The resolver of a servo motor has to be turned by hand until its zero is right, up to 45° either way, and then held there for good. Design what holds it.

Datum: rear face of the hub in the rear shield, and the axis.
- The resolver's body is 52 mm across and projects 14.25 mm from the hub face.
- Its collar, 56 mm across, lies in a recess of the hub. The collar's rear face stands 0.25 mm proud of the hub face.
- Four M3 threads, 7.5 mm deep, on a 64 mm circle, at 0, 90, 180 and 270°; cap heads 5.5 mm across. Round each thread is a boss 8 mm across, flush with the hub face.
- An earth screw's head begins 38 mm from the axis.
- The resolver weighs 130 g; the arm shakes it, and the temperature swings between 20 and 125 °C.
- 8,000 motors a year, one in each.

The collar stands 0.25 mm proud, so a flat plate screwed to the hub has to bend over it. In spring steel that bend becomes the clamping force. The screws dish the ring until its rim lies on the bosses, which alone presses the collar down with some 200 N at each screw. Each screw stands midway between the collar's edge and the outer edge of its boss, so half of any further pull reaches the collar too, and all four are tightened to the same torque. Heat hardly changes the force. With the screws eased, the round collar turns freely to any angle.

The ring is pierced and blanked from 1.5 mm strip in one die, tumbled to take off burrs, and blackened. No forming is needed.

Its bore is 52.6 mm, which clears the body by 0.3 mm all round and covers 1.7 mm of the collar. The outside is 75 mm, just inside the earth screw's head. That leaves about 4 mm of metal on both sides of the four 3.4 mm holes. Being flat and alike on both faces, it cannot be fitted the wrong way round.

CAD program (build123d, mm):

```python
"""Resolver clamp."""

from build123d import *

CLAMP_D = 75
CLAMP_BORE = 52.6
CLAMP_T = 1.5
CLAMP_PCD = 64
CLAMP_HOLE = 3.4


def four(point):
    """A point and its three fellows, a quarter turn apart."""
    x, y = point
    return [(x, y), (-y, x), (-x, -y), (y, -x)]


CLAMP_SCREWS = four((CLAMP_PCD / 2, 0))

with BuildPart() as clamp:
    with BuildSketch():
        Circle(CLAMP_D / 2)
        Circle(CLAMP_BORE / 2, mode=Mode.SUBTRACT)
        with Locations(*CLAMP_SCREWS):
            Circle(CLAMP_HOLE / 2, mode=Mode.SUBTRACT)
    extrude(amount=CLAMP_T)

result = clamp.part
```
